At the front of a delivery robot's upper tray, a bar joins the two posts' clamp collars, carries the ends of two tray rails, and holds a tablet mount and an emergency stop box beneath. From its middle, the collars' faces are at ±236 mm and the rails, 30 mm square aluminium tubes that bring 150 N each, butt against it at ±205 mm, all welded. The tray's liner lies on top and its 3 mm shell below, 30 mm apart; M4 screws come up through the shell at -81, -29, 65 and 195 mm. We need 200 a year.

Liner and shell leave 30 mm, and the rails are 30 mm tube, so the bar is the same size: 30 × 30 × 2 mm in 6063-T6, sawn to 472 mm. Its square corners give the rails a full face to weld to.

The load is small. Each rail acts 31 mm from a collar, so the moment is 150 × 31 = 4.7 N m. Over a section modulus of about 1,700 mm³ at a drilled place, that is under 3 MPa, far below what the metal keeps after welding.

A 2 mm wall is too thin for M4 threads, so the underside has four countersunk seats for rivet nuts. They lie flush, and once the weld beads on the top and the underside are ground flush too, liner and shell sit flat against the bar. The collars close both ends, but the four seats' holes let hot air out during welding. The 4 mm vent in the underside does no harm, but isn't needed and can be left out.

The part in CadQuery (millimetres):

```python
"""Console bar."""

import cadquery as cq

TUBE = 30
TUBE_WALL = 2
VENT_D = 4
PLATE = 3  # depth of a rivet nut's hole, more than the tube's wall
POST_X = 410
POST_Y = 258
COLLAR_W = 44
END_BAR_L = 2 * POST_Y - COLLAR_W
BALL_AT = (POST_X, -55, 991)
BALL_SCREWS_Y = (-26, 26)
STOP_BOX_Y = 130
STOP_SCREWS_Y = (-65, 65)
RIVET_NUT_HOLE = {4: 6, 5: 7}
RIVET_NUT_SINK = 0.75


def box_tube(length, height=TUBE):
    """Square or rectangular tube along X, about its middle."""
    return (
        cq.Workplane("YZ")
        .workplane(offset=-length / 2)
        .rect(TUBE, height)
        .rect(TUBE - 2 * TUBE_WALL, height - 2 * TUBE_WALL)
        .extrude(length)
    )


CONSOLE_SCREWS_Y = [BALL_AT[1] + y for y in BALL_SCREWS_Y] + [STOP_BOX_Y + y for y in STOP_SCREWS_Y]

underside = cq.Workplane(cq.Plane(origin=(0, 0, -TUBE / 2), xDir=(1, 0, 0), normal=(0, 0, -1)))

result = (
    box_tube(END_BAR_L)
    .copyWorkplane(underside)
    .pushPoints([(y, 0) for y in CONSOLE_SCREWS_Y])
    .cskHole(RIVET_NUT_HOLE[4], RIVET_NUT_HOLE[4] + 2 * RIVET_NUT_SINK, 90, depth=PLATE)
    .copyWorkplane(underside)
    .pushPoints([(0, 0)])
    .hole(VENT_D, 2 * TUBE_WALL)
)
```
